A thin formed ABS cover has to be screwed to the end of an aluminium bar that stops short of it. Please design the piece that bridges the gap at each screw.

The datum is the bar's end face, on the axis of its M3 thread, which is 9 mm deep. Along that axis the cover's inner face is 10.6 mm away, and leans 4.3 degrees from parallel because of the cover's draft and taper. The cover has a 6.2 mm hole on the axis. An M3 x 10 button-head screw, head 5.7 mm, goes in from outside and must end up below the surface.

The piece stays with the cover when that is taken off for service. Hands grip and knock the cover, and tightening the screw must not pull the wall in. Each frame has eight such places: 320 a year.

Sawn ABS rod is enough: one cut square, the other at 4.3 degrees to lie flat on the drafted wall. ABS bonds to the ABS cover, so no loose spacer falls out in service.

The boss is 10.6 mm long on its axis and fills the gap, so the screw squeezes solid plastic and not the wall. A 6.2 mm counterbore continues the cover's hole and stops 3 mm above the bar. The head sits down there, and 7 mm of the screw reaches into the 9 mm thread. The hole below is 3.4 mm.

At 10 mm outside, a wall of 1.9 mm remains round the counterbore. Its end gives π/4 × (10² - 6.2²) = 48 mm² for the glue.

The part in CadQuery (millimetres):

```python
"""Drive boss."""

import cadquery as cq

CLEAR = {2.5: 2.9, 3: 3.4, 4: 4.5, 5: 5.5, 6: 6.6}  # clearance holes
SINK = {3: (6.2, 3.2), 4: (7.5, 4.2), 5: (9, 5.2), 6: (10.5, 6.2)}  # counterbores: diameter, depth
LUG_FLOOR, BOSS_D = 3, 10  # under a screw's head
BOSSES = {"Drive boss": (10.6, 4.3, 43), "Guide boss": (5.9, 4.1, 48), "Crown boss": (4.6, 3, 90)}  # bonded into the formed shells: length, the wall's slant, and which way that lies
name = "Drive boss"

length, slant, _ = BOSSES[name]
wall = (
    cq.Workplane("XY", origin=(0, 0, length))
    .transformed(rotate=(0, slant, 0))
    .rect(2 * BOSS_D, 2 * BOSS_D)
    .extrude(BOSS_D)
)

result = (
    cq.Workplane("XY")
    .circle(BOSS_D / 2)
    .extrude(length + 1)
    .faces(">Z")
    .workplane()
    .cboreHole(CLEAR[3], SINK[3][0], length + 1 - LUG_FLOOR)
    .cut(wall)
)
```
